- Joins a drone's tail motor to the shaft that tilts it.
- Datum: the point where the motor's upright axis crosses the shaft's axis.
- Shaft: 9.98 mm outside, 8.5 mm bore, ending 6 mm ahead of the datum. A spacer ring's face lies 15 mm ahead. The shaft's upper wall has a slot for an M3 key screw, 10.5 mm ahead.
- Three motor leads come down behind the motor mount and run forward into the shaft's open end.
- Motor mount: a flat plate 30 mm square and 3 mm thick, with four tapped M2.5 holes on a 23.4 mm square. Its underside is flush, and its screws come from below.
- Loads: 9.5 N lift, and 0.4 N m about the shaft when the servo stalls.
- Must come off for repair. Outdoors, 100 a year.

Strength is no issue here: 9.5 N acts only 6 mm behind the shaft's end. What matters is a grip that does not slip and an open way for the leads. The cradle is milled from one aluminium block, so the shaft's bore and the motor's seat stay square.

The lug is 9 mm long and fills the space from the spacer ring to the shaft's end. Behind it there is only a plate, so the leads can turn into the bore. A 0.8 mm slit and an M2.5 screw, 7.4 mm below the axis, draw the lug shut.

An M3 × 6 key screw backs up the clamp. The plate's top is 10 mm above the axis, so the screw ends at 4 mm and just passes through the shaft's wall. It sits flush, and the motor mount traps it.

The plate is 3 mm thick, which leaves 3 mm of an M2.5 × 6 screw for the mount's threads. Three sides are scooped out to save mass, and the fourth carries the lug.

The part in build123d (millimetres):

```python
"""Tail cradle. The tilt axis is y, and the motor stands over the origin. A screw through both ears draws the slit lug shut on the shaft."""

from math import cos, radians, sin
from build123d import *

M25_CLEAR = 2.9
MOUNT_T = 3
CROSS_PITCH = 23.4
CROSS_R = 3.3
CROSS_WAIST = 12.5
CROSS_SCOOP = 22
CROSS_HALF = CROSS_PITCH / 2 + CROSS_R
BEARING_BORE = 10
KEY_TOP = 10
LUG_HALF, LUG_L, CRADLE_TOP = 7, 9, KEY_TOP
EAR_HALF, EAR_FROM, EAR_TO, PINCH_Z, PINCH_SLIT = 4.5, -5, -10, -7.4, 0.8  # the cradle's clamp
HANGING = (Align.CENTER, Align.CENTER, Align.MAX)
SIDES = (-1, 1)


def polar(radius, angle):
    return radius * cos(radians(angle)), radius * sin(radians(angle))


def square(pitch, y=0):
    return [(a * pitch / 2, y + b * pitch / 2) for a in SIDES for b in SIDES]


def across(y):
    """The plane across the craft at y, with x to the right and z up; it faces the nose."""
    return Plane.XZ.offset(-y)


def cross_outline(scoops):
    with BuildSketch() as sketch:
        RectangleRounded(2 * CROSS_HALF, 2 * CROSS_HALF, CROSS_R)
        with Locations(*(polar(CROSS_WAIST + CROSS_SCOOP, angle) for angle in scoops)):
            Circle(CROSS_SCOOP, mode=Mode.SUBTRACT)
    return sketch.sketch


outline, lug_y = cross_outline((0, 90, 180)), LUG_L / 2 - CROSS_HALF
with BuildPart() as part:
    extrude(outline.moved(Pos(Z=CRADLE_TOP)), -MOUNT_T)
    for half, bottom in ((LUG_HALF, EAR_FROM), (EAR_HALF, EAR_TO)):
        with BuildSketch(Plane.XY.offset(bottom)), Locations((0, lug_y)):
            Rectangle(2 * half, LUG_L)
        extrude(amount=CRADLE_TOP - MOUNT_T - bottom)
    with Locations(across(-CROSS_HALF)):
        CounterSinkHole(BEARING_BORE / 2, BEARING_BORE / 2 + 0.2, LUG_L, 90)
    with Locations(*square(CROSS_PITCH)):
        Hole(M25_CLEAR / 2)
    with Locations((0, lug_y, CRADLE_TOP)):
        Hole(3 / 2, CRADLE_TOP)  # M3
    with Locations(Plane.YZ.offset(-EAR_HALF).reverse()), Locations((lug_y, -PINCH_Z)):
        CounterBoreHole(2.5 / 2, M25_CLEAR / 2, EAR_HALF)  # M2.5
    with Locations((0, lug_y)):
        Box(PINCH_SLIT, LUG_L, -EAR_TO, align=HANGING, mode=Mode.SUBTRACT)

result = part.part
```
